- Job: the outer half of a clamp that holds a drone's landing leg under its hub.
- Datum: the leg tube's axis, at the middle of the clamp. The tube lies level along x; y points outboard, z up.
- Tube: 18 mm outside with a 1.5 mm wall, powder coated.
- Inner half: a block, 30 mm long, whose flat face stands at y = -0.5. It has four M3 threads at x = ±11, z = ±12.3, at least 9 mm deep. Above the cap, a ledge of the block reaches out to y = 8; its underside is at z = 15.8.
- Load: a hard landing pushes the tube up with 140 N. The tube must neither slide nor turn. The legs' spreading is held lower down.
- The leg is changed at the depot with a hex key.
- Mud, spray and washing. 1,200 a year.

What holds the tube is squeeze, so the cap must stay stiff between its screws and must never bottom on the block. Its flat starts at y = 0.5, which leaves 1 mm open when the tube is gripped.

The section is a half ring with 2.5 mm of wall and an ear above and below. The ears are 7.5 mm thick, so the screws don't bend them round the tube. They end at z = ±15.5, so the upper one clears the block's ledge by 0.3 mm. Each 3.4 mm hole has 1.6 mm of metal toward the seat and 1.5 mm toward the edge. M3 × 16 socket screws then reach 7.5 mm into the block.

Nothing changes along the length, so it is extruded in 6063-T6, sawn at 30 mm to match the block and drilled in a jig. After tumbling, no sharp edge is left to cut the tube's coating. The grip on powder coating still needs a test.

The part in CadQuery (millimetres):

```python
"""Leg cap."""

import cadquery as cq

CLEAR = {3: 3.4, 4: 4.5, 5: 5.5}
LEG_D = 18
LEG_BLOCK_L = 30
LEG_BOLT_X = 11
EAR_Z, EAR_H, EAR_T, SPLIT, CAP_WALL = 12.3, 15.5, 8, 0.5, 2.5

ears = (
    cq.Workplane("XY", origin=(0, SPLIT, 0))
    .box(LEG_BLOCK_L, EAR_T - SPLIT, 2 * EAR_H, centered=(True, False, True))
    .edges("|X and >Y")
    .fillet(0.5)
)
crown = cq.Workplane("YZ").circle(LEG_D / 2 + CAP_WALL).extrude(LEG_BLOCK_L / 2, both=True)
below_split = cq.Workplane("XY", origin=(0, SPLIT - LEG_D / 2, 0)).box(
    2 * LEG_BLOCK_L, LEG_D, 2 * LEG_D
)
leg = cq.Workplane("YZ").circle(LEG_D / 2).extrude(LEG_BLOCK_L, both=True)
cap_holes = (
    cq.Workplane("XZ", origin=(0, EAR_T, 0))
    .rarray(2 * LEG_BOLT_X, 2 * EAR_Z, 2, 2)
    .circle(CLEAR[3] / 2)
    .extrude(EAR_T + 1)
)

result = ears.union(crown).cut(below_split).cut(leg).cut(cap_holes)
```
